The fixed first section of a robot arm joins its mounting foot to the first joint, and takes supply and data in from the side. 25 a year, indoors. Datum: the foot's shoulder, on the arm's axis.

- Foot: spigot 74.5 mm diameter, 11 mm high, with six radial M3 threads at 6.5 mm. A 60 mm circuit board with plugs stands on it, up to 22 mm.
- Joint: body 74.5 mm diameter, entering from the far end, with six radial M3 threads at 100.25 mm. Its rim starts at 104.75 mm. Behind 89 mm it narrows to 55 mm diameter, and behind 72 mm to 44 mm; its rear end reaches back to 67 mm.
- A cover ring grips 82.5 mm diameter over the last 10 mm.
- Two M12 panel sockets, side by side: flange 17 mm, 11 mm tall outside, 10 mm deep inside plus cable; plugs 15 mm across. Unplugged, they must not stand proud when the arm lies on a bench.
- Load: 37 N m twist, 50 N m bending.

A thin hollow body with a recess in its side would be slow to mill and doesn't justify a die at this volume. Investment casting in A356, from printed patterns, gives the shape directly. Both ends are then bored to 74.54 mm, the screw holes drilled and the outside painted.

The tube is 84 mm across with 2 mm walls. The ends are 82.5 mm outside, which leaves 4 mm of wall for countersunk M3 heads. Twist puts 37 / (6 x 0.037) = 167 N on each screw, and bending up to 2 x 50 / (6 x 0.037) = 450 N on one.

The sockets sit between board and joint, at 50 mm, on a flat recessed to 27 mm from the axis and 3 mm thick. Their ends then lie 38 mm out, inside the 42 mm radius of the body. The holes are 22 mm apart, so 7 mm stays between the plugs for fingertips and couplings.

CAD program (FreeCAD, mm):

```python
"""Arm base. z = 0 lies in the foot, 50 mm below its shoulder."""

import math
import FreeCAD as App
import Part
from FreeCAD import Vector

CLEAR = {2: 2.4, 2.5: 2.9, 3: 3.4, 4: 4.5, 5: 5.5, 6: 6.6, 8: 9}  # clearance holes, ISO 273
ORIGIN_TO_J1 = 156.75


class LARGE:
    seat = 74.5
    collar = 82.5
    link_screws = 6
    spline_z = 0.6
    cup = 21.4
    flange_t = 5.5
    boss_z = spline_z + cup
    face_z = boss_z + flange_t


LINK_END = 2
LINK_SCREW_Z = 6.5
CAST_PLAY = 0.04
SKIN_STEP, ROOM_START = 0.75, 14  # the skin stands this far over the collar, beside the ring
FOOT_SHOULDER = 50
FOOT_TOP = 61
PORT_FACE, PORT_Z, PORT_D, BASE_WALL = 27, 100, 12, 2


def radial(radius, z, count):
    """Places round a cylinder, looking outward; the first lies half a step from x."""
    places = []
    for k in range(count):
        angle = math.radians((k + 0.5) * 360 / count)
        outward = Vector(math.cos(angle), math.sin(angle), 0)
        places.append(App.Placement(outward * radius + Vector(0, 0, z), App.Rotation(Vector(0, 0, 1), outward)))
    return places


def outline(points):
    """A flat face with these corners."""
    return Part.Face(Part.makePolygon(points + points[:1]))


def turned(*points):
    """A piece turned about z from its (radius, height) outline."""
    return outline([Vector(x, 0, z) for x, z in points]).revolve(Vector(0, 0, 0), Vector(0, 0, 1), 360)


def across(r, *points):
    """A (y, z) outline extruded r to each side of the YZ plane."""
    return outline([Vector(-r, y, z) for y, z in points]).extrude(Vector(2 * r, 0, 0))


def countersunk(places, d, depth):
    """Clearance holes for ISO 10642 screws whose heads end at each place."""
    head, hole = 1.12 * d, CLEAR[d] / 2
    cutters = []
    for place in places:
        cutter = turned((0, -depth), (hole, -depth), (hole, hole - head), (head, 0), (head, 1), (0, 1))
        cutter.Placement = place
        cutters.append(cutter)
    return cutters


def link_screw_places(a, z):
    return radial(a.collar / 2 - 0.15, z, a.link_screws)


def seat(a, top, play):
    """The actuator's seat with its lead-in, down from top, and the countersunk screw holes."""
    r = (a.seat + play) / 2
    bore = turned((0, top), (r + 0.5, top), (r + 0.5, top - LINK_END), (r, top - LINK_END - 0.5), (r, top - a.face_z + 0.3), (0, top - a.face_z + 0.3))
    return [bore] + countersunk(link_screw_places(a, top - LINK_SCREW_Z), 3, 6)


def arm_base_outside():
    r, collar, top = LARGE.collar / 2 + SKIN_STEP, LARGE.collar / 2, ORIGIN_TO_J1
    body = turned((0, FOOT_SHOULDER), (collar, FOOT_SHOULDER), (collar, FOOT_TOP), (r, FOOT_TOP + 3), (r, top - 12), (collar, top - 12), (collar, top - LINK_END), (0, top - LINK_END))
    # hollow for the connector panel
    hollow = across(r, (-PORT_FACE, PORT_Z - 14), (-PORT_FACE, PORT_Z + 14), (-r - 1, PORT_Z + 30), (-r - 1, PORT_Z - 30))
    return body.cut(hollow)


def arm_base_room():
    r = LARGE.collar / 2 + SKIN_STEP
    room = Part.makeCylinder(r - BASE_WALL, ORIGIN_TO_J1 - ROOM_START - FOOT_TOP - 2, Vector(0, 0, FOOT_TOP + 2))
    panel = across(r, (3 - PORT_FACE, PORT_Z - 15), (3 - PORT_FACE, PORT_Z + 15), (-r - 1, PORT_Z + 34), (-r - 1, PORT_Z - 34))
    return room.cut(panel)


r = (LARGE.seat + CAST_PLAY) / 2
base = arm_base_outside().cut(arm_base_room())
cutters = [turned((0, FOOT_SHOULDER), (r + 0.5, FOOT_SHOULDER), (r, FOOT_SHOULDER + 0.5), (r, FOOT_TOP + 3), (0, FOOT_TOP + 3))]
cutters += seat(LARGE, ORIGIN_TO_J1, CAST_PLAY)
cutters += countersunk(link_screw_places(LARGE, FOOT_SHOULDER + 6.5), 3, 6)
cutters += [Part.makeCylinder((PORT_D + 0.1) / 2, 4, Vector(x, -PORT_FACE, PORT_Z), Vector(0, 1, 0)) for x in (-11, 11)]
for cutter in cutters:
    base = base.cut(cutter)

result = base.removeSplitter()
Part.show(result)
```
